Four leads come down through a turning spindle and must be gripped at its lower end, so that no pull or twist reaches their plugs. Two are Ø4 and two Ø2.5, laced into a band 5 mm wide and 10 mm high, standing on edge. From here the band winds as a flat coil inside a fixed chamber of 52 mm radius while the spindle turns through 185°.

Take the spindle's axis as centre. Above is a flat flange of Ø44 with a 22 mm bore, and M3 threads behind it at x = ±15.75, y = 0. The chamber's floor lies 12.5 mm below the flange. No lead should be bent tighter than 2.5 times its diameter. Forty a year are wanted.

The grip has to be firm without cutting into the jackets, and the coil rubs on the outside, so I mill this from acetal plate.

The band lies in a slot 5 mm wide, open towards the flange. The slot is 9.5 mm deep for a 10 mm band, so the two M3 screws that hold the arbor also squeeze the leads by 0.5 mm. It starts under the flange's bore and turns through 135° at 12 mm radius, three times the thicker leads' diameter. It then lets the band out along the arbor's flank.

The body is 44 mm across with 20 mm corner radii. Where the band leaves, a lobe reaches out to 29 mm, 2 mm past the band's outer edge, and lifts the second turn smoothly over the first. At 11 mm thick, with sunk screw heads, the arbor clears the chamber's floor by 1.5 mm.

The model, in FreeCAD:

```python
"""Cable arbor."""

import FreeCAD as App
import Part
from FreeCAD import Vector
from math import cos, radians, sin, tan

CLEARANCE = {3: 3.4, 4: 4.5, 5: 5.5, 6: 6.6}  # ISO 273 medium
COUNTERBORE = {3: 6.5, 4: 8, 5: 10, 6: 11}
SINK = {3: 3.3, 4: 4.5, 5: 5.5, 6: 6.5}  # depth that hides a cap head
LEAD_D = 2.5
BAND_W, BAND_H = 2 * LEAD_D, 10  # the four leads, laced into a band on edge with the two thin ones in its middle
ARBOR_R = 22
ARBOR_CORNER = 20
ARBOR_H = 11
ARBOR_PCD = 31.5
LOBE_X, LOBE_Y, LOBE_R, LOBE_ROOT_R = 4, -29, 16, 5.5  # its lobe lifts the second turn over the first
WAY_R, WAY_TURN, WAY_RUN, WAY_SQUEEZE = 12, 135, 15, 0.5  # the band's way through it; the flange above squeezes the band there
WAY_Y, WAY_DEEP = -ARBOR_R - BAND_W / 2, BAND_H - WAY_SQUEEZE


def polar(radius, angle):
    return Vector(radius * cos(radians(angle)), radius * sin(radians(angle)), 0)


def arc(a, b, c):
    return Part.Arc(a, b, c).toShape()


def line(a, b):
    return Part.LineSegment(a, b).toShape()


def outline(points):
    """A face of a polygon; the third number rounds that corner."""
    corners = []
    for i, (x, y, r) in enumerate(points):
        p = Vector(x, y, 0)
        u = (Vector(*points[i - 1][:2], 0) - p).normalize()
        v = (Vector(*points[(i + 1) % len(points)][:2], 0) - p).normalize()
        half = u.getAngle(v) / 2
        reach = r / tan(half)
        middle = p + (u + v).normalize() * (r / sin(half) - r)
        corners.append((p + u * reach, middle, p + v * reach))
    edges = []
    for i, corner in enumerate(corners):
        edges.append(line(corners[i - 1][2], corner[0]))
        edges.append(arc(*corner))
    return Part.Face(Part.Wire(edges))


def slot():
    """A face of the band's way: a bend with a straight run and a round end on each side."""
    centre = Vector(0, WAY_Y + WAY_R, 0)
    start, end = -90, WAY_TURN - 90
    inner, outer = WAY_R - BAND_W / 2, WAY_R + BAND_W / 2
    lead_in = Vector(-LOBE_X, 0, 0)
    lead_out = polar(WAY_RUN, WAY_TURN)

    o1, o2, o3 = [centre + polar(outer, a) for a in (start, (start + end) / 2, end)]
    i1, i2, i3 = [centre + polar(inner, a) for a in (start, (start + end) / 2, end)]
    tip_in = Vector(-LOBE_X - BAND_W / 2, WAY_Y, 0)
    tip_out = centre + polar(WAY_R, end) + polar(WAY_RUN + BAND_W / 2, WAY_TURN)
    return Part.Face(Part.Wire([
        line(o1 + lead_in, o1),
        arc(o1, o2, o3),
        line(o3, o3 + lead_out),
        arc(o3 + lead_out, tip_out, i3 + lead_out),
        line(i3 + lead_out, i3),
        arc(i3, i2, i1),
        line(i1, i1 + lead_in),
        arc(i1 + lead_in, tip_in, o1 + lead_in),
    ]))


ARBOR_SCREWS = [(s * ARBOR_PCD / 2, 0) for s in (-1, 1)]
ARBOR_OUTLINE = [(-ARBOR_R, -ARBOR_R, ARBOR_CORNER), (LOBE_X, -ARBOR_R, LOBE_ROOT_R), (LOBE_X, LOBE_Y, 1), (ARBOR_R, LOBE_Y, LOBE_R),
                 (ARBOR_R, ARBOR_R, ARBOR_CORNER), (-ARBOR_R, ARBOR_R, ARBOR_CORNER)]

way = slot().extrude(Vector(0, 0, -WAY_DEEP))
arbor = outline(ARBOR_OUTLINE).extrude(Vector(0, 0, -ARBOR_H))
arbor = arbor.cut(way)
for x, y in ARBOR_SCREWS:
    mouth = Vector(x, y, -ARBOR_H)
    arbor = arbor.cut(Part.makeCylinder(CLEARANCE[3] / 2, ARBOR_H, mouth))
    arbor = arbor.cut(Part.makeCylinder(COUNTERBORE[3] / 2, SINK[3], mouth))

result = arbor.removeSplitter()
Part.show(result)
```
